This leg joins a pipe carriage's two frame tubes to a front wheel, which stands on the leg's inner side.

From the top bolt, along the leg:
- M8 frame bolts at 0 and 320 mm, M10 axle at 375 mm, all in line and square to the outer face.
- The outer face lies against the frame tubes' sleeves.
- Each frame bolt enters a nut from the inner side. The nut has a 12 mm shank, which must bear on the metal next to the frame tube.
- The axle's spacer, 18 mm across, comes from the wheel's side and must also bear on the outermost metal.
- The tyre's flank runs 19.7 mm from the outer face.

In a round pipe the wheel is loaded with 180 N, 46 mm from where the axle is clamped, bending the leg sideways. Damp and grit. 40 a year.

Rectangular tube, 25.4 x 12.7 x 2.5 mm, is flat against the frame and stays 7 mm clear of the tyre. Clamping across the hollow would crush it. The inner wall therefore has 12.2 mm holes for the nuts' shanks, and the bolts squeeze only the outer wall, through 8.5 mm holes.

At the axle the same is done with a slanting cut over the last 60 mm. It takes the inner wall away, so the 18 mm spacer enters the 20.4 mm channel. The channel is still 7 mm deep at the axle. There, less the axle's hole, 180 N x 46 mm = 8.3 N m on about 50 mm³ gives 166 MPa, well within S355.

Sawing, one slanting mill cut and drilling need no tooling beyond a jig. The leg is 412 mm long, and is chromed against damp.

The model, in CadQuery:

```python
"""Front leg."""

import cadquery as cq

LEG_W, LEG_T, LEG_WALL, LEG_R = 25.4, 12.7, 2.5, 3.5  # 1 x 1/2 inch tube
LEG_TOP, LEG_FOOT = 12, 25  # beyond the first and the last hole
LEG_TAPER, LEG_STEP, LEG_TIP = 60, 3, 5
FRONT_LEG = (0, 320, 375)  # x of the top bolt; lower bolt and axle along the leg
FRAME_HOLE, AXLE_HOLE = 8.5, 10.5
SHANK_HOLE = 12.2


def bar(width, thickness, radius, x0, x1):
    """A bar along x with rounded edges, its section centred in the tube."""
    return (
        cq.Workplane("YZ", origin=(x0, 0, -LEG_T / 2))
        .rect(width, thickness)
        .extrude(x1 - x0)
        .edges("|X")
        .fillet(radius)
    )


def rounds(d, z0, z1, places):
    """Cylinders from z0 to z1."""
    return cq.Workplane("XY", origin=(0, 0, z0)).pushPoints(places).circle(d / 2).extrude(z1 - z0)


top, lower, axle = FRONT_LEG
end = axle + LEG_FOOT

tube = bar(LEG_W, LEG_T, LEG_R, -LEG_TOP, end).cut(
    bar(LEG_W - 2 * LEG_WALL, LEG_T - 2 * LEG_WALL, LEG_R - LEG_WALL, -LEG_TOP, end)
)

taper = (
    cq.Workplane("XZ")
    .polyline([
        (end - LEG_TAPER, -LEG_T - 1),
        (end, -LEG_T - 1),
        (end, -LEG_TIP),
        (end - LEG_TAPER, LEG_STEP - LEG_T),
    ])
    .close()
    .extrude(LEG_W, both=True)
)

result = (
    tube.cut(taper)
    .cut(rounds(FRAME_HOLE, -LEG_T, 0, [(top, 0), (lower, 0)]))
    .cut(rounds(SHANK_HOLE, -LEG_T, -LEG_WALL, [(top, 0), (lower, 0)]))
    .cut(rounds(AXLE_HOLE, -LEG_T, 0, [(axle, 0)]))
)
```
